A single hydraulic ram lifts the moving stage of a stacker's mast from below. This part takes its push and passes it into the stage's steelwork.

Measured from the ram's axis and its flat top:
- The ram is 70 mm in diameter, with an M16 thread 35 mm deep in its top for an M16 x 55 screw.
- Two upright lugs, which carry the chain sheaves, have their inner faces 32 mm to the left and right. They end 35 mm behind the axis.
- The stage's crown plate has its rear face 30 mm in front of the axis.
- Lower edges of lugs and crown are level with the ram's top.
- Upward force is at most 130 kN, when the relief valve opens.
- The ram must come off for new seals.
- 30 a year.

Lugs and crown leave a pocket open at the back, and the seat fills it: 64 mm wide and 65 mm deep, from the crown to the lugs' rear edge. The design question is thickness. I take 25 mm S355.

Welded through its full thickness along three edges, the seat has (65 + 65 + 64) × 25 = 4,850 mm² to carry 130 kN, an average shear of 27 MPa. With 25 mm under its head, the M16 x 55 screw still reaches 30 mm into the ram, short of the thread's end.

The screw's hole is 17.5 mm, so the ram can find its place after welding. The screw only keeps the ram from dropping away; the push goes face to face. The blank is laser-cut, the hole drilled and the bevels milled. At square edges a weld won't reach through 25 mm, so the three welded edges have 45° bevels, 12 mm deep from above and from below, which leave a 1 mm nose between them.

The ram's rim laps 3 mm over the joints at the lugs and 5 mm over the one at the crown. The welds must therefore be ground flush underneath, or the ram stands on their beads.

CAD program (CadQuery, mm):

```python
"""Ram seat. The ram's axis stands at x = 0, y = 1048, and its top at z = 0; y runs to the rear."""

import cadquery as cq

CLEAR = {3: 3.4, 4: 4.5, 5: 5.5, 6: 6.6, 8: 9, 10: 11, 12: 13.5, 16: 17.5, 18: 18.5, 20: 22, 22: 22.3}
MAST_Y = 975
FLANGE_T = 20
STEP_Y = FLANGE_T + 3
STAGE_Y = [MAST_Y + k * STEP_Y for k in range(3)]
MAIN_Y = 1048
ROD_D = 70
CROWN_T = 25
CROWN_Y = STAGE_Y[1] + FLANGE_T - CROWN_T
SHEAVE_LUG_X = 52
SHEAVE_LUG_T = 20
BEVEL = (CROWN_T - 1) / 2  # from above and from below, with a nose of 1 between

half = SHEAVE_LUG_X - SHEAVE_LUG_T
front = CROWN_Y + CROWN_T
seat = (
    cq.Workplane("XY", origin=(0, front, 0))
    .box(2 * half, MAIN_Y + ROD_D / 2 - front, CROWN_T, centered=(True, False, False))
    .edges("|Y or (|X and <Y)")
    .chamfer(BEVEL)  # for the welds to lugs and crown
    .faces(">Z")
    .workplane(origin=(0, MAIN_Y, 0))
    .hole(CLEAR[16])
)

result = seat
```
